- Encloses three greased gears on the outside of a pallet shuttle's side plate, so that no grease reaches rails or goods.
- Datum: the middle gear's axis and the plate's outer face.
- All gears: 95 mm over the tips, teeth from 2 to 14 mm off the plate. The two wheel gears sit 82.5 mm to either side and 36 mm lower.
- The wheels, with their gears fixed on, go on after this part. A wheel's back is 18 mm off the plate and carries a rubber wiper, Ø101 and 1.5 thick.
- The middle gear has a Ø36 hub that runs on outward.
- The plate ends 84 mm below the datum; the rail is 91 mm below it.
- No load but its own weight and vibration. Needed: 300 a year.

Three overlapping round lobes in one thin shell would need a mould, and 300 a year hardly repay one. I print it in PA12, which stands grease.

Each lobe has 1 mm of air round the tips and a 2.5 mm wall, so its radius is 51. The lowest point is then 4 mm above the rail. The front skin is 1.5 thick and ends 16.5 off the plate, which leaves the wiper exactly its 1.5 mm.

The wheel gears enter through the front, so their openings are Ø96 for tips of 95. The Ø101 wiper overlaps each edge by 2.5 mm and closes it. The middle opening is only Ø37, round the hub. That alone leaves a ring gap of 0.5 mm, through which grease would creep out along the hub and drop on the rail. So a felt ring closes it: bore 35, outside 50, 3 mm thick, which squeezes it by 0.5 mm all round the hub. It is glued on the skin, inside a printed rim 2 mm high that centres it. The rim is Ø53 and stays 8.5 mm clear of the Ø110 wheels, whose axes are 90 mm away.

The lobes hang 3 mm below the plate's edge, where nothing would close their back. There I add a 1 mm floor, still 1 mm clear of the teeth. Four lugs, 2 mm thick, take M4 screws into the plate.

The part in CadQuery (millimetres):

```python
"""Right gear guard. x = 0 is the shuttle's middle, y = 0 the rail and z = 0 the plate's outer face, with z outward; the middle gear's axis stands at x = 313.5, y = 91."""

from math import cos, radians, sin, sqrt
import cadquery as cq

BASE = 7
WHEEL_R = 55
LANE_Y = (-396, -231, 231, 396)
MODULE = 2.5
TEETH = 36
GEAR_R = MODULE * TEETH / 2
GEAR_AT = 2
GEAR_END = 14
LANE_SHAFT = ((LANE_Y[2] + LANE_Y[3]) / 2, WHEEL_R + sqrt((2 * GEAR_R) ** 2 - ((LANE_Y[3] - LANE_Y[2]) / 2) ** 2))
GUARD_GAP = 1
GUARD_WALL = 2.5
GUARD_SKIN = 1.5
GUARD_LUG = (6, 2)
FELT_D, FELT_RIM = 50, 2  # a felt ring, bore 35 and 3 thick, is glued in this rim and seals the middle gear's hub
GUARD_FACE = GEAR_END + GUARD_GAP + GUARD_SKIN
PINION_HUB_D = 36
CLEAR = {3: 3.4, 4: 4.5, 5: 5.5, 6: 6.6, 8: 9, 12: 13.5}
GUARD_R = MODULE * (TEETH / 2 + 1) + GUARD_GAP + GUARD_WALL


def beside_gear(centre, angle):
    reach = GUARD_R + 4.5
    return centre[0] + reach * cos(radians(angle)), centre[1] + reach * sin(radians(angle))


gears = [(LANE_Y[2], WHEEL_R), LANE_SHAFT, (LANE_Y[3], WHEEL_R)]
wheels = [gears[0], gears[2]]
lugs = [beside_gear(gears[k], angle) for k, angle in ((0, 215), (1, 270), (2, 325), (2, 45))]


def lobes(height, inset=0):
    sketch = cq.Sketch().push(gears).circle(GUARD_R - inset).clean()
    return cq.Workplane("XY").placeSketch(sketch).extrude(height)


lug_plates = (
    cq.Workplane("XY")
    .pushPoints(lugs)
    .circle(GUARD_LUG[0])
    .extrude(GUARD_LUG[1])
)
lug_holes = (
    cq.Workplane("XY")
    .pushPoints(lugs)
    .circle(CLEAR[4] / 2)
    .extrude(GUARD_LUG[1])
)

# A shell over the gear train; the wheels' gears go in through its front.
guard = (
    lobes(GUARD_FACE)
    .union(lug_plates)
    .cut(lobes(GUARD_FACE - GUARD_SKIN, GUARD_WALL))
    .cut(lug_holes)
    .faces(">Z").workplane(origin=(0, 0, 0))
    .pushPoints(wheels)
    .hole(MODULE * (TEETH + 2) + 1, GUARD_SKIN)
    .faces(">Z").workplane(origin=(0, 0, 0))
    .pushPoints([LANE_SHAFT])
    .hole(PINION_HUB_D + 1, GUARD_SKIN)
)

# closes it below the side plate's edge
below_plate = cq.Workplane("XY").box(1000, BASE + 2, GEAR_AT, centered=(True, False, False))
guard = guard.union(lobes(GEAR_AT / 2).intersect(below_plate))

# centres the felt ring
rim = (
    cq.Workplane("XY", origin=(*LANE_SHAFT, GUARD_FACE))
    .circle(FELT_D / 2 + GUARD_SKIN)
    .circle(FELT_D / 2)
    .extrude(FELT_RIM)
)

result = guard.union(rim)
```
